A rigid 21 t door stands on four wheels. If one bearing sits a millimetre high, its wheel and the one diagonally opposite carry too little and the other two too much. This part goes between each bearing housing and the welded beam above it, to even out the heights.

- Housing base: 345 × 100, with two M20 bolts 145 either side of its middle.
- Beam: 350 long and 100 wide, with a flat face 70 wide.
- Load: 57 kN, pressing.
- The bolts allow 1 to 3 mm between housing and beam.
- Welded beams may differ by 1 mm in height.
- It must stay put while the bolts are loose, and not rust in dry indoor air.
- 48 are needed a year.

Starting from the middle of the range lets a fitter correct both ways. The nominal shim is therefore 2 mm: a thinner sheet can replace it where the beam hangs low, a thicker one where it sits high.

The outline copies the housing's base, 345 × 100, so the foot is backed across the full 70 of the beam's flat and the edges show whether the shim lies straight. The outer 15 mm on each side lie under the beam's rounded corners and carry nothing. The pressure on the beam's flat, 57,000 / (345 × 70), is about 2.4 N/mm², which any steel sheet carries.

Two closed 22 mm holes, 145 from the middle, keep it on the M20 bolts while they are loose; open slots would let it slip out. DC01 is cold rolled, so its thickness is even. It is laser cut and zinc plated, since a coat of paint would add an uneven layer to a part whose thickness matters.

CAD program (CadQuery, mm):

```python
"""Shim."""

import cadquery as cq

NEAR, FAR = SIDES = (-1, 1)
CLEARANCE = {4: 4.5, 5: 5.5, 6: 6.6, 8: 9, 10: 11, 12: 13.5, 16: 16.5, 20: 22}
BEARING_BASE = (345, 100, 35)
BEARING_BOLT = 145
SHIM_T = 2


def make_shim():
    return (
        cq.Workplane("XY")
        .rect(*BEARING_BASE[:2])
        .pushPoints([(s * BEARING_BOLT, 0) for s in SIDES])
        .circle(CLEARANCE[20] / 2)
        .extrude(SHIM_T)
    )


result = make_shim()
```
